At the foot of a hollow test-stand spindle, this part holds two ball bearings' inner rings and the spacer between them against a shoulder, and it turns a slip ring's rotor at up to 200 rpm. Taking the lower ring's end face as datum, that ring is 80 mm in bore and 94 mm outside, the spindle (80 mm outside, 64 mm bore) ends 0.3 mm short of the face, and its end has four M4 threads on a 72 mm circle; the rotor is a 16 mm square bar that enters from below, on the axis to within 0.35 mm, since slip ring and housing are mounted with a little play. The surrounding housing bore is 112 mm. The table's weight doesn't pass through it, only screw tension and the slip ring's light drag. Yearly need: two.

One flat disc can do both jobs if its rim clamps and its middle drives. I laser-cut it from 6 mm C45, drill it and blacken it.

At 92 mm across it bears on the inner ring from 80 to 92 mm and stays inside that ring's 94 mm, so it can't rub on the shield or the outer ring. Because the spindle stops 0.3 mm short, the four screws pull on the rings and not on the spindle's end. Their circle lies only 4 mm inside the ring's bore, a short lever for a 6 mm plate to bridge.

The central hole is a 17.5 mm square with 1 mm corners. The rotor's 16 mm bar slides in with 1.5 mm play, 0.75 mm on each side, and the spindle can be lowered on to it unseen. The play also spares the rotor's own bearings: the 4.5 mm screw holes let the disc sit 0.25 mm off the spindle's axis, and with the rotor's 0.35 mm that makes 0.6 mm. A 16.6 mm square would leave only 0.3 mm on each side, half of that, and the disc would force the bar sideways. This one keeps 0.15 mm in hand and still drives the bar.

The model, in CadQuery:

```python
"""Spindle washer. It clamps both inner rings and their spacer against the spindle's shoulder, and its square takes the slip ring along.
z = 0 lies on the lower ring's end face, and z points down, away from the ring."""

import math
import cadquery as cq


def sin(degrees):
    return math.sin(math.radians(degrees))


def cos(degrees):
    return math.cos(math.radians(degrees))


def polar(radius, angles, about=(0, 0)):
    return [(about[0] + radius * cos(a), about[1] + radius * sin(a)) for a in angles]


CLEAR = {2: 2.4, 2.5: 2.9, 3: 3.4, 4: 4.5, 5: 5.5, 6: 6.6, 8: 9, 10: 11, 12: 13.5}
SPINDLE_WASHER, WASHER_SCREWS = (92, 6), polar(36, range(45, 360, 90))
SLIP_RING_SQUARE = 16

d, thickness = SPINDLE_WASHER
square = (
    cq.Workplane("XY")
    .rect(SLIP_RING_SQUARE + 1.5, SLIP_RING_SQUARE + 1.5)  # disc and rotor can sit 0.6 apart
    .extrude(thickness)
    .edges("|Z")
    .fillet(1)
)
washer = (
    cq.Workplane("XY")
    .circle(d / 2)
    .pushPoints(WASHER_SCREWS)
    .circle(CLEAR[4] / 2)
    .extrude(thickness)
    .cut(square)
)

result = washer
```
